Two equal plates, 17 mm apart, form the fork that rolls a 150 g camera 30° each way under a drone. From the roll axis, across and downward: each plate holds a flanged ball bearing, 8 mm outside, at 0, 0; one carries a servo between the plates, body 22.8 × 12.2 mm centred at −59.5, 1, with ears 2.5 mm thick, 15.9 mm of body behind the ears, and screws 27.8 mm apart. Small 1.5 mm cross-plates tab in at ±69.3 (tabs 3.6 mm long at 53.7 and 64.3) and at ±74.7 (14.6 mm long at 25 and 44.5). The camera's tray, 126 mm wide, turns between the arms about a line at 59, its load reaching 39 mm from that line. The aircraft's belly is 50 mm above the axis. Landings bring 30 N. 2,000 plates are made a year.

The plate is a U routed from 1.5 mm phenolic laminate. Its arms run from 67 to 81.5 mm, clear of the tray, and end at 70.3 mm. The crossbar's lower edge at 14.3 mm stays 44.7 mm from the tilt line, against 39 mm of swinging camera.

The bar's upper edge is 4 mm above the axis. The servo's 23.3 × 12.7 mm opening reaches 5.35 mm, and its corner reliefs 6.35 mm, so that corner deepens to 8.4 mm and keeps 2 mm of sheet. At 30° this corner rises 48 mm, just under the belly.

Both plates need the opening. The servo's body is deeper than the room behind its ears, so its tail enters the second plate.

A hub of 7 mm radius leaves 3 mm round the bearing. The seat is reamed to 7.97 mm for a press fit, with a 0.2 mm lead-in. Six M3 bolts through spacers close the fork, two by the hub, two at the corners and two at the tips.

The part in CadQuery (millimetres):

```python
"""Yoke plate. The origin is on the roll axis and +y points down in flight, so TOP in a name means the lower end and BOTTOM the upper."""

import cadquery as cq

T = 1.5  # every plate; the laminate comes within 0.15
SLOT_W = T + 0.2
RELIEF_R = 0.8  # least inside radius
M3_HOLE = 3.2
M2_HOLE = 2.2
BEARING_D = 8
BEARING_SEAT = BEARING_D - 0.03  # press fit for an MF83ZZ; its flange lies on the plate's inner face, and a sleeve between the two bearings keeps it there
SEAT_LEAD = 0.2
ARM_IN, ARM_OUT, ARM_TOP, BAR_TOP, BAR_BOTTOM = 67, 81.5, 70.3, 14.3, -4
YOKE_CROOK_R, YOKE_KNEE_R = 12, 18
BELLY, BELLY_RAMP = -8.4, (-28, -48)  # the deeper corner that holds the roll servo
HUB_R = 7
MID_BOLTS = [(-8.7, 10.3), (8.7, 10.3)]
CORNER_BOLTS = [(-66.5, 15.3), (76, 7)]
TIP_BOLTS = [(-78, 66.5), (78, 66.5)]
YOKE_SPARE_HOLES = [(66.5, 15.3), (-78.7, -5.5), (-36.5, -3)]
TILT_H = 59
PIVOT_PLATE_X = 69.3
PIVOT_SLOT = 5
PIVOT_SLOT_OFF = 5.3
SERVO_PLATE_X = 74.7
SERVO_SLOT = 16
SERVO_SLOT_HS = (25, 44.5)
SERVO_L = 22.8
SERVO_W = 12.2
SERVO_END = 6.1
SERVO_MID = SERVO_END - SERVO_L / 2
EAR_PITCH = 27.8
EAR_XS = (SERVO_MID - EAR_PITCH / 2, SERVO_MID + EAR_PITCH / 2)
ROLL_SERVO_AT = (-54.2, 1)
SERVO_RELIEF_R = 1
OPENING_L, OPENING_W = SERVO_L + 0.5, SERVO_W + 0.5
SIDES = (-1, 1)


def both_sides(points):
    return [(side * x, y) for x, y in points for side in SIDES]


def four_corners(x, y, middle=0):
    return [(i * x, middle + j * y) for j in SIDES for i in SIDES]


def corners_at(body, points):
    return body.edges("|Z").filter(
        lambda e: any(abs(e.Center().x - x) + abs(e.Center().y - y) < 0.01 for x, y in points)
    )


def slots(body, length, places):
    """Slots for another plate's tabs."""
    return body.pushPoints(places).slot2D(length, SLOT_W, 90).cutThruAll()


def servo_opening(place):
    """Takes a standard 9 g micro servo and its two M2 screws."""
    return (
        cq.Workplane("XY", origin=(*place, 0))
        .pushPoints([(SERVO_MID, 0)])
        .rect(OPENING_L, OPENING_W)
        .extrude(T)
        .edges("|Z")
        .fillet(RELIEF_R)
        .pushPoints([(x, 0) for x in EAR_XS])
        .circle(M2_HOLE / 2)
        .extrude(T)
    )


crooks, knee = both_sides([(ARM_IN, BAR_TOP)]), (ARM_OUT, BAR_BOTTOM)
ramp = [(BELLY_RAMP[1], BELLY), (BELLY_RAMP[0], BAR_BOTTOM)]

plate = (
    cq.Workplane("XY")
    .polyline([
        (-ARM_OUT, BELLY), *ramp, knee, (ARM_OUT, ARM_TOP), (ARM_IN, ARM_TOP),
        *reversed(crooks), (-ARM_IN, ARM_TOP), (-ARM_OUT, ARM_TOP),
    ])
    .close()
    .extrude(T)
)
plate = corners_at(plate, crooks).fillet(YOKE_CROOK_R)
plate = corners_at(plate, [knee, *ramp]).fillet(YOKE_KNEE_R)
plate = corners_at(plate, [(-ARM_OUT, BELLY), *both_sides([(ARM_OUT, ARM_TOP)])]).fillet(1)

plate = plate.union(cq.Workplane("XY").circle(HUB_R).extrude(T))
plate = (
    plate.edges("|Z")
    .filter(lambda e: abs(e.Center().x) < HUB_R and abs(e.Center().y - BAR_BOTTOM) < 0.01)
    .fillet(4)
)

plate = plate.pushPoints([(0, 0)]).circle(BEARING_SEAT / 2).cutThruAll()
plate = (
    plate.pushPoints([*MID_BOLTS, *CORNER_BOLTS, *TIP_BOLTS, *YOKE_SPARE_HOLES])
    .circle(M3_HOLE / 2)
    .cutThruAll()
)
plate = slots(plate, PIVOT_SLOT, four_corners(PIVOT_PLATE_X, PIVOT_SLOT_OFF, TILT_H))
plate = slots(plate, SERVO_SLOT, both_sides([(SERVO_PLATE_X, h) for h in SERVO_SLOT_HS]))

plate = plate.cut(servo_opening(ROLL_SERVO_AT))
plate = plate.cut(
    cq.Workplane("XY", origin=(ROLL_SERVO_AT[0] + SERVO_MID, ROLL_SERVO_AT[1], 0))
    .pushPoints(four_corners(OPENING_L / 2 - SERVO_RELIEF_R - RELIEF_R, OPENING_W / 2))
    .circle(SERVO_RELIEF_R)
    .extrude(T)
)

plate = (
    plate.edges("%CIRCLE")
    .filter(lambda e: abs(2 * e.radius() - BEARING_SEAT) < 0.01)
    .chamfer(SEAT_LEAD)
)

result = plate
```
